This cover closes the top of a toy drone's body, in dry air, and carries the grip of a hand and light knocks from the tubes; 50,000 are needed a year. From the body's centre on the parting plane, nose toward -y, the lower shell is 24 mm wide at y -57, 58.6 at y 8 and 25 at y 55, and takes 1.4 mm screws from below at (0, -50), (±18.6, -49), (±25.6, -10), (±25.1, 21.5) and (±11, 50), their tips at z 3.3, through bosses with 3.35 mm seats 0.5 deep. Six 5 mm square tubes lie on the plane every 60° from +x, in half-sockets that end at radius 58 at the sides, 78 in front and 71 behind; a 38 x 42 mm circuit board reaches z 8.3, an aerial z 24 at the centre, and two 3 mm lamps, which lie along -y at x ±11.5 and z 1, from their backs at y -44.5 to their tips at y -49.7, must show from above.

The shell is a light cover that must meet the lower one all round, so I mould it in ABS, which also takes paint well. Walls are 0.9 mm, about the least that fills reliably over this area.

The outline and the six half-sockets repeat the lower shell's at the parting. Each tube leaves through a notch 2.6 mm high that is open downward, so the mould needs no slides.

Nine bosses, 3.2 mm at the foot, stand 0.5 mm proud of the parting and drop into the 3.35 mm seats, which line the halves up before any screw goes in. Their 1.15 mm pilot holes run to z 4, 0.7 mm past the screw tips.

The faceted canopy rises to z 27, which clears the aerial by about 2 mm. Two slits 1.05 mm wide in the deck let the lamps show. Six small domes sit on the outside.

CAD program (CadQuery, mm):

```python
"""Upper shell."""

import math
import cadquery as cq

ARMS = (0, 60, 120, 180, 240, 300)
DRAFT = 1.5
PIN_DRAFT = 0.6  # on core pins and in seats
SLIP = 0.15  # play of a tube, boss or bought part in its moulded seat
PILOT_D = 1.1
BOSS_D = 3.2
SPIGOT = 0.5  # each upper boss is centred this deep in the lower one
PILOT_TOP = 4
WALL = 0.9
NOSE_Y, NOSE_HALF, NOTCH_HALF, NOTCH_Y = -57, 12, 5, -53.5
TAIL_Y, TAIL_HALF = 55, 12.5
FLANK = [(22, -41), (28, -21), (29.3, 8), (27, 35.5)]  # two arcs from the nose to the tail's corner
DECK = [  # facets through three points, or across the body through two (y, z)
    [(29, 0, 8.1), (29, 20, 8.3), (22, 0, 10.7)],
    [(28, -21, 8.1), (22, -22, 10.5), (22, -41, 7.3)],
    [(22, -41, 7.3), (12, -57, 5.8), (4.5, -49, 8.6)],
    [(27, 35.5, 7.8), (12.5, 55, 8), (21.7, 30, 10.8)],
    [(-57, 5.8), (-49, 8.6)],
    [(55, 8), (51.5, 10.8)],
    [(0, 10.8), (10, 10.8)],
]
CANOPY = [
    [(22, -22, 10.5), (21.7, 28.5, 11), (16.8, -12, 17.4)],  # skirt
    [(22, -22, 10.5), (10.8, -34, 16), (14, -39, 9.3)],
    [(14, -39, 9.3), (4.5, -49, 8.6), (10.8, -34, 16)],
    [(17.8, 26.3, 16.1), (21.7, 28.5, 11), (8, 50, 11)],
    [(13.5, 24.5, 19), (5.1, 41, 19.4), (17.8, 26.3, 16.1)],  # window band
    [(2.8, -2, 27), (13.5, 24.5, 19), (16.8, -12, 17.4)],  # roof
    [(2.8, 12, 26.7), (13.5, 24.5, 19), (5.1, 41, 19.4)],
    [(-49, 8.6), (-42, 13.4)],  # spine
    [(-2, 27), (12, 26.7)],
    [(12, 26.7), (41, 19.4)],
    [(41, 19.4), (45.5, 16)],
    [(45.5, 16), (50, 11)],
]
BROW = [(-50, 8.8), (-20, 22.6), (6, 28)]  # arc of the spine's front, (y, z)
SPINE_HALF, BROW_FALL = 2.9, 0.35
STUDS = [(20.5, -37.5), (-20.5, -37.5), (25, 20.5), (-25, 20.5), (0, -20), (0, 38.5)]
STUD_D, STUD_HIGH = 2, 0.35
LAMP_SLIT = [(10, -51.5), (16, -44), (19, -43.3)]
SLIT_WIDTH = 1.05
SIDE_ROOT = [(21, 21.5, 13, 4.8, 8.9), (29, 14.5, 8.6, 4, 7.4), (35, 9.8, 5.8, 3.4, 6.3), (41.5, 7, 3.8, 3, 5.3)]
FRONT_ROOT = [(33, 11.3, 6.8, 4.5, 8.2), (61.5, 7, 3.8, 3, 5.3)]
REAR_ROOT = [(34, 10.2, 6.2, 4.5, 8), (54.5, 7, 3.8, 3, 5.3)]
ROOTS = {0: SIDE_ROOT, 60: REAR_ROOT, 120: REAR_ROOT, 180: SIDE_ROOT, 240: FRONT_ROOT, 300: FRONT_ROOT}
TIP_LENGTH = 16.5
TIPS = [(6.1, 3.3, 2.6, 4.7), (4, 2.5, 2.7, 4)]
GUSSET, GUSSET_HIGH = [(24.5, -55.5), (24, -42), (12, -42), (12, -50.5)], 5
SHELL_SCREWS = [(0, -50)] + [(s * x, y) for x, y in ((18.6, -49), (25.6, -10), (25.1, 21.5), (11, 50)) for s in (1, -1)]
TUBE = 5


def tan(degrees):
    return math.tan(math.radians(degrees))


def group(shapes):
    return cq.Workplane("XY").newObject(list(shapes))


def posts(d, z0, z1, draft):
    """Bosses or core pins at the screws, d across at z0, that narrow toward z1; a negative draft widens them."""
    top = d / 2 - (z1 - z0) * tan(draft)
    return group(
        cq.Solid.makeCone(d / 2, top, z1 - z0, cq.Vector(x, y, z0), cq.Vector(0, 0, 1)) for x, y in SHELL_SCREWS
    )


def pad(outline, z0, z1, draft=DRAFT, inset=0):
    """An outline, set in by inset, drawn from z0 to z1 with draft."""
    if inset:
        outline = outline.offset2D(-inset, "intersection")
    return outline.extrude(z1 - z0, taper=draft).translate((0, 0, z0))


def facet_planes(facets):
    for points in facets:
        if len(points) == 2:
            corners = [[cq.Vector(0, *points[0]), cq.Vector(0, *points[1]), cq.Vector(1, *points[0])]]
        else:
            corners = [[cq.Vector(s * x, y, z) for x, y, z in points] for s in (1, -1)]
        for a, b, c in corners:
            normal = (b - a).cross(c - a)
            yield cq.Plane(a, b - a, normal if normal.z > 0 else normal * -1)


def faceted(facets, inset):
    """A block over the body, cut down to the facets."""
    roof = cq.Workplane("XY").box(80, 140, 40, centered=(True, True, False)).translate((0, 0, -2))
    for plane in facet_planes(facets):
        roof = roof.cut(cq.Workplane(plane).workplane(offset=-inset).rect(400, 400).extrude(200))
    return roof


def above_brow(fall, inset):
    """What lies above the canopy's curved front: its arc, drawn across the body with a fall to one side."""
    reach = cq.Vector(1, 0, -fall).normalized() * 35
    middle = cq.Vector(0, 0, abs(fall) * SPINE_HALF - 1.1 * inset * math.hypot(1, fall))
    outline = (
        cq.Workplane(cq.Plane(middle - reach, (0, 1, 0), (1, 0, 0)))
        .moveTo(*BROW[0])
        .threePointArc(*BROW[1:])
        .lineTo(BROW[2][0], 60)
        .lineTo(BROW[0][0], 60)
        .close()
    )
    return cq.Solid.extrudeLinear(cq.Face.makeFromWires(outline.val()), reach * 2)


def body_plan():
    left = [(-x, y) for x, y in FLANK]
    return (
        cq.Workplane("XY")
        .moveTo(0.5 - NOTCH_HALF, NOTCH_Y)
        .lineTo(NOTCH_HALF - 0.5, NOTCH_Y)
        .lineTo(NOTCH_HALF, NOSE_Y)
        .lineTo(NOSE_HALF, NOSE_Y)
        .threePointArc(FLANK[0], FLANK[1])
        .threePointArc(FLANK[2], FLANK[3])
        .lineTo(TAIL_HALF, TAIL_Y)
        .lineTo(-TAIL_HALF, TAIL_Y)
        .lineTo(*left[3])
        .threePointArc(left[2], left[1])
        .threePointArc(left[0], (-NOSE_HALF, NOSE_Y))
        .lineTo(-NOTCH_HALF, NOSE_Y)
        .close()
    )


def socket_step(rows, inset):
    """One step of an arm socket along +x, above the parting."""
    sections = []
    for k, (radius, half, flat, low, high) in enumerate(rows):
        before, after = rows[max(k - 1, 0)], rows[min(k + 1, len(rows) - 1)]
        half -= inset * math.hypot(1, (after[1] - before[1]) / (after[0] - before[0]))
        flat, low, high = flat - 0.45 * inset, low - 0.4 * inset, high - 1.02 * inset
        base = -1 if inset else 0
        corners = [(half - base * tan(DRAFT), base), (half - low * tan(DRAFT), low), (flat, high)]
        corners += [(-y, z) for y, z in corners[::-1]]
        lean = cq.Plane((radius - inset, 0, 0), (0, 1, 0), (1, 0, tan(DRAFT)))
        sections.append(cq.Workplane(lean).polyline(corners).close().val())
    return cq.Workplane(obj=cq.Solid.makeLoft(sections))


def socket_end(angle):
    return ROOTS[angle][-1][0] + TIP_LENGTH


def arm_sockets(inset):
    for angle, root in ROOTS.items():
        tip = [(root[-1][0] - 1.5, *TIPS[0]), (socket_end(angle), *TIPS[1])]
        for rows in (root, tip):
            yield socket_step(rows, inset).rotate((0, 0, 0), (0, 0, 1), angle).val()
    gusset = pad(
        cq.Workplane("XY").polyline(GUSSET).close(),
        -bool(inset),
        GUSSET_HIGH - inset,
        8,
        inset - bool(inset) * tan(8),
    )
    yield gusset.val()
    yield gusset.mirror("YZ").val()


def tube_notches():
    """Where the tubes leave the sockets."""
    for angle in ARMS:
        outline = cq.Workplane("XY").moveTo(socket_end(angle) - 0.3, 0).rect(2.6, TUBE + SLIP + 0.16)
        yield pad(outline, -1, (TUBE + SLIP) / 2, 1).rotate((0, 0, 0), (0, 0, 1), angle).val()


def hull_top(inset=0):
    """The body above the parting; with an inset, the room in it."""
    top = faceted(CANOPY, inset)
    for fall in (0, BROW_FALL, -BROW_FALL):
        top = top.cut(cq.Workplane(obj=above_brow(fall, inset)))
    return (
        top.union(faceted(DECK, inset))
        .intersect(pad(body_plan(), -bool(inset), 30, inset=inset - bool(inset) * tan(DRAFT)))
        .union(group(arm_sockets(inset)))
    )


def lamp_slit():
    outline = cq.Sketch()
    for a, b in zip(LAMP_SLIT, LAMP_SLIT[1:]):
        angle = math.degrees(math.atan2(b[1] - a[1], b[0] - a[0]))
        middle = ((a[0] + b[0]) / 2, (a[1] + b[1]) / 2)
        outline = outline.push([middle]).slot(math.dist(a, b), SLIT_WIDTH, angle).reset()
    z0 = GUSSET_HIGH + 0.7
    return cq.Workplane("XY", origin=(0, 0, z0)).placeSketch(outline.clean()).extrude(14 - z0)


def stud(body, at):
    """A small dome on top of a body."""
    plumb = cq.Edge.makeLine(cq.Vector(*at, 40), cq.Vector(*at, -5))
    spot = cq.Vector(*at, max(v.Z for v in plumb.intersect(body).Vertices()))
    point = cq.Vertex.makeVertex(*spot.toTuple())
    normal = min(body.Faces(), key=lambda face: face.distance(point)).normalAt(spot)
    radius = (STUD_D**2 / 4 + STUD_HIGH**2) / (2 * STUD_HIGH)
    return cq.Solid.makeSphere(radius, spot - normal * (radius - STUD_HIGH), normal, 35, 90, 360)


hull = hull_top()
room = hull_top(WALL).cut(posts(BOSS_D, -SPIGOT, 14, -1))
slit = lamp_slit()

result = (
    hull.union(group(stud(hull.val(), at) for at in STUDS))
    .cut(room)
    .union(posts(BOSS_D, -SPIGOT, 1, -1))
    .cut(posts(PILOT_D + 0.05, -SPIGOT, PILOT_TOP, PIN_DRAFT))
    .cut(slit)
    .cut(slit.mirror("YZ"))
    .cut(group(tube_notches()))
)
```
